Fitters open the back of this servo motor to reach its plugs and position sensor. Design the lid. Heights count outward from the joint face.
- It closes a round opening of 74.0 mm bore, 5 mm deep before it narrows, whose edge has a lead-in for a seal, 1.1 mm deep. A 1.5 mm cord O-ring of 71.5 mm bore is to be used.
- The joint face round it is 83 mm wide. It has flats 33 mm wide at the sides and 49 mm wide at the foot, each 41.6 mm from the axis. Between them it steps in, by 8 mm from the foot flat and 5.4 mm from the side flats, to arcs of about 42 mm radius, which lie 40 to 42 mm from the axis. At the top it is wider and reaches 43 mm from the axis. The lid is to follow this outline, with a flat at the top like that at the foot.
- Four M3 threads, 7 mm deep, lie on a 40 × 74.6 mm rectangle about the axis, its long side upright.
- The end of the turning shaft, 6 mm across, stands 0.6 mm out of the joint face and must never touch.
- Nothing may stand proud of the outer face, where cables pass.
- The lid must come off again after years with the O-ring stuck, without damage to the seal's faces.
- Dust, splashes, up to 100 °C. 10,000 a year.

A flat lid with a short spigot does the job, and at 10,000 a year it is die cast in A380 with only the spigot, joint face and holes machined.

The spigot is turned to 73.96 mm, 0.04 mm under the bore. Its groove leaves 1.15 mm for the 1.5 mm cord, a squeeze of 23%. The plate is 3.8 mm thick, enough to sink countersunk M3 heads flush. An M3 × 10 screw then reaches 6.2 mm into the 7 mm thread.

The inside is hollowed 1.5 mm beyond the joint face. That leaves 0.9 mm to the turning shaft end and a wall of 2.3 mm.

Two notches in the joint face, 6 mm wide and 1.2 mm deep, take a screwdriver above and below. They lie outside the spigot, so prying never marks a sealing face.

The part in CadQuery (millimetres):

```python
"""Cover."""

import cadquery as cq

FLANGE = 84
HALF = FLANGE / 2
STOCK = 0.5
EDGE_R = 1
BLEND_R = 1.5
CORE_DRAFT = 2
FLAT_W = 50
SIDE_W = 34
CORNER_R = 42
SIDE_ROOT = 36.5
FOOT_ROOT = 34
SPIGOT_L = 4.5
SPIGOT_PLAY = 0.04
GROOVE_W = 2
GROOVE_DEPTH = 1.15
GROOVE_FROM = 1
COVER_T, COVER_R = 3.8, 0.8
COVER_SPIGOT_D, COVER_SPIGOT_ID, COVER_WALL = 74, 68, 2.3
COVER_SCREW_GRID, COUNTERSINK_D = (40, 74.6), 6.72
PRY_W, PRY_H, PRY_FROM = 6, 1.2, 38.5  # notches for a screwdriver, above and below, outside the seal
CLEAR_M3 = 3.4


def half_section(corners):
    """Corners (radius, z), revolved about z."""
    return cq.Workplane("XZ").polyline(corners).close().revolve(360, (0, 0, 0), (0, 1, 0))


def spigot_turned(bore):
    """The spigot for that bore, from its tip to the joint face."""
    radius = (bore - SPIGOT_PLAY) / 2
    return [(radius - 0.4, -SPIGOT_L), (radius, 0.4 - SPIGOT_L), (radius, 0)]


def spigot_groove(bore):
    return (
        cq.Workplane("XY", origin=(0, 0, -GROOVE_FROM))
        .circle((bore + 1) / 2)
        .circle(bore / 2 - GROOVE_DEPTH)
        .extrude(-GROOVE_W)
    )


def bell_section(radius, z):
    """Narrow side flats, a foot and a top flat, joined by four arcs."""
    side, foot = SIDE_W / 2, FLAT_W / 2
    section = (
        cq.Workplane("XY", origin=(0, 0, z))
        .moveTo(-foot, -HALF)
        .lineTo(foot, -HALF)
        .lineTo(foot, -FOOT_ROOT)
        .radiusArc((SIDE_ROOT, -side), -CORNER_R)
        .lineTo(HALF, -side)
        .lineTo(HALF, side)
        .lineTo(SIDE_ROOT, side)
        .radiusArc((foot, FOOT_ROOT), -CORNER_R)
        .lineTo(foot, HALF)
        .lineTo(-foot, HALF)
        .lineTo(-foot, FOOT_ROOT)
        .radiusArc((-SIDE_ROOT, side), -CORNER_R)
        .lineTo(-HALF, side)
        .lineTo(-HALF, -side)
        .lineTo(-SIDE_ROOT, -side)
        .radiusArc((-foot, -FOOT_ROOT), -CORNER_R)
        .close()
        .val()
    )
    return section.fillet2D(radius, section.Vertices())


def cover_notches():
    middle = PRY_FROM + PRY_W / 2
    section = (
        cq.Sketch()
        .push([(0, middle), (0, -middle)])
        .rect(PRY_W, PRY_W)
        .reset()
        .vertices()
        .fillet(EDGE_R)
    )
    return (
        cq.Workplane("XY", origin=(0, 0, -STOCK))
        .placeSketch(section)
        .extrude(PRY_H + STOCK, taper=2 * CORE_DRAFT)
    )


def cover_casting():
    tip, inside, floor = -SPIGOT_L - STOCK, COVER_SPIGOT_ID / 2, COVER_T - COVER_WALL
    flange = (
        cq.Workplane("XY", origin=(0, 0, -STOCK))
        .add(bell_section(COVER_R + EDGE_R, -STOCK))
        .toPending()
        .offset2D(-0.3)
        .extrude(COVER_T + STOCK, taper=CORE_DRAFT)
        .faces(">Z")
        .edges()
        .fillet(COVER_R)
    )
    spigot = (
        cq.Workplane("XY", origin=(0, 0, -STOCK))
        .circle(COVER_SPIGOT_D / 2 + STOCK)
        .extrude(-SPIGOT_L, taper=CORE_DRAFT)
    )
    core = (
        half_section([(0, tip), (inside, tip), (inside - 0.5, floor), (0, floor)])
        .faces(">Z")
        .edges()
        .fillet(BLEND_R)
    )
    return flange.union(spigot).cut(core).cut(cover_notches())


front = -SPIGOT_L - 1
turned = half_section(
    [(0, front), (FLANGE, front), (FLANGE, 0), *spigot_turned(COVER_SPIGOT_D)[::-1], (0, -SPIGOT_L)]
)
result = (
    cover_casting()
    .cut(turned)
    .cut(spigot_groove(COVER_SPIGOT_D))
    .faces(">Z")
    .workplane(origin=(0, 0, COVER_T))
    .rarray(*COVER_SCREW_GRID, 2, 2)
    .cskHole(CLEAR_M3, COUNTERSINK_D, 90)
)
```
